The job is to seal on wrinkled flow-wrap film and carry a food pack of up to 2 kg. The smallest pack is 150 x 125 mm on top. At 4 g the load is 80 N, with −40 kPa inside, and the robot also moves at 1 g sideways. It makes 40 picks a minute at 0 to 50 °C, and the part touches food packaging.

It hangs under a flat plate, an oval of 82 x 62 mm; that face is the datum. A round boss in the middle, 35.6 mm across, stands 2 mm down. A rigid oval insert, 77 x 57 x 3 mm, is screwed up against the boss and holds the part from inside. The insert has ribs reaching 10 mm below the datum. The joint to the plate must be airtight without glue. We make 500 grippers a year, with one of these on each.

Silicone is soft over the whole temperature range and comes in food grades. I press it in a heated two-part mould.

The lip is an oval of 123 x 104 mm, which leaves 13.5 and 10.5 mm on each side of the smallest pack. The skirt thins from 2.2 mm at the collar to about 0.6 mm at the lip, so the edge gives way to wrinkles first. Sixteen lobes spread separately on the film; the valleys between them rise about 3.3 mm. A tapering rib above each lobe stiffens the skirt there and leaves the valleys soft.

If the film seals only across the collar's mouth, 79 x 59 mm, −40 kPa still gives 148 N.

The roof is 2 mm thick, as high as the boss, with a 36 mm hole. A bead 0.6 mm high on a 41 mm circle is pressed flat when the insert meets the boss. That squeezes the silicone by 23% and seals the joint.

The model, in CadQuery:

```python
"""Cup. z = 0 is the lip and the plate's face is at z = 34; ovals are (half length, half width)."""

import math
import cadquery as cq

CUP_TOP, COLLAR_FOOT = 34, 25.5
COLLAR, LIP = (42.5, 32.5), (61.5, 52)
COLLAR_WALL, COLLAR_ROUND, SKIRT_BLEND = 2.8, 1.8, 4
LIP_EDGE = 1  # upright height of the lip's edge
LOBE_ANGLES = (0, 27, 51, 71, 90)  # lobes of one quarter, by the oval's angle; 16 in all
VALLEY_Z, LOBE_FULLNESS, VALLEY_FULLNESS = 4.6, 0.33, 0.45
RIB_TOP, RIB_FOOT = (24.3, 2, 1.1), (5.8, 0.8, 0.3)  # z, width, how far it stands out
ROOF, ROOF_HOLE = 2, 36  # the roof that the insert clamps
BEAD_D, BEAD_W, BEAD_H = 41, 2, 0.6  # sealing bead on the roof, squeezed 23% when the insert meets the plate's boss


def half_section(outside, inside):
    """Half section of a round piece about Z. Both lists hold (diameter, z) corners and run upward."""
    return cq.Workplane("XZ").polyline([(d / 2, z) for d, z in [*outside, *inside[::-1]]]).close()


def skirt_oval(z):
    """The outside of the cup's skirt at a height."""
    share = (z - LIP_EDGE) / (COLLAR_FOOT - LIP_EDGE)
    return tuple(lip + (collar - lip) * share for lip, collar in zip(LIP, COLLAR))


def on_skirt(z, angle):
    a, b = skirt_oval(z)
    return cq.Vector(a * math.cos(math.radians(angle)), b * math.sin(math.radians(angle)), z)


def along_skirt(z, angle):
    return (on_skirt(z, angle + 0.1) - on_skirt(z, angle - 0.1)).normalized()


def oval_loft(rows):
    """A solid through (z, oval) rows, with straight flanks."""
    wires = [
        cq.Wire.makeEllipse(*oval, cq.Vector(0, 0, z), cq.Vector(0, 0, 1), cq.Vector(1, 0, 0))
        for z, oval in rows
    ]
    return cq.Workplane(obj=cq.Solid.makeLoft(wires, True))


HALF_TURN = [*LOBE_ANGLES[:-1], *(180 - a for a in LOBE_ANGLES[:0:-1])]
LOBES = [*HALF_TURN, *(180 + a for a in HALF_TURN)]
VALLEYS = [(a + b) / 2 for a, b in zip(LOBES, [*LOBES[1:], 360])]


def cup_room(below=1.0):
    """The hollow of the cup: the skirt's wall thins from 2.2 at the collar to 0.6 at the lip."""
    inner = tuple(half - COLLAR_WALL for half in COLLAR)
    rim = tuple(lip + (lip - half) * below / COLLAR_FOOT for lip, half in zip(LIP, inner))
    return oval_loft([(-below, rim), (COLLAR_FOOT, inner), (CUP_TOP - ROOF, tuple(half - 0.2 for half in inner))])


def rib(angle):
    """One rib down the skirt, rooted 0.5 deep in it."""
    wires = []
    for z, width, proud in (RIB_TOP, RIB_FOOT):
        plane = cq.Plane(on_skirt(z, angle), along_skirt(z, angle), cq.Vector(0, 0, 1))
        corners = [(-width / 2, 0.5), (-width / 2 + 0.1, -proud), (width / 2 - 0.1, -proud), (width / 2, 0.5)]
        wires.append(cq.Wire.makePolygon([plane.toWorldCoords(p) for p in corners], close=True))
    return cq.Workplane(obj=cq.Solid.makeLoft(wires, True))


def scalloped_block():
    """An upright block with the outline of the scalloped rim."""
    edges = []
    for k, lobe in enumerate(LOBES):
        for valley, way in ((VALLEYS[k - 1], -1), (VALLEYS[k], 1)):
            tip, low = (cq.Vector(p.x, p.y, -1) for p in (on_skirt(LIP_EDGE, lobe), on_skirt(VALLEY_Z, valley)))
            reach = way * (tip - low).Length
            points = [
                tip,
                tip + along_skirt(LIP_EDGE, lobe) * (reach * LOBE_FULLNESS),
                low - along_skirt(VALLEY_Z, valley) * (reach * VALLEY_FULLNESS),
                low,
            ]
            edges.append(cq.Edge.makeBezier(points[::way]))
    # cleaning joins the smooth outline into one edge
    outline = cq.Face.makeFromWires(cq.Wire.assembleEdges(edges), []).clean()
    return cq.Workplane(obj=cq.Solid.extrudeLinear(outline, cq.Vector(0, 0, CUP_TOP + 2)))


def cup_skin():
    """The cup's outside as one solid: collar, skirt, ribs, scalloped rim and sealing bead."""
    skin = (
        oval_loft([(-0.5, skirt_oval(-0.5)), (COLLAR_FOOT, COLLAR), (CUP_TOP, tuple(half - 0.1 for half in COLLAR))])
        .faces(">Z").edges().fillet(COLLAR_ROUND)
        .edges(cq.selectors.BoxSelector((-1, -1, COLLAR_FOOT - 0.1), (1, 1, COLLAR_FOOT + 0.1))).fillet(SKIRT_BLEND)
    )
    for angle in LOBES:
        skin = skin.union(rib(angle))
    bead = half_section(
        [(BEAD_D + BEAD_W, CUP_TOP), (BEAD_D + BEAD_W / 2, CUP_TOP + BEAD_H)],
        [(BEAD_D - BEAD_W, CUP_TOP), (BEAD_D - BEAD_W / 2, CUP_TOP + BEAD_H)],
    ).revolve(360, (0, 0, 0), (0, 1, 0))
    return skin.intersect(scalloped_block()).union(bead)


roof_hole = cq.Workplane("XY").circle(ROOF_HOLE / 2).extrude(CUP_TOP + 1)

result = cup_skin().cut(cup_room()).cut(roof_hole)
```
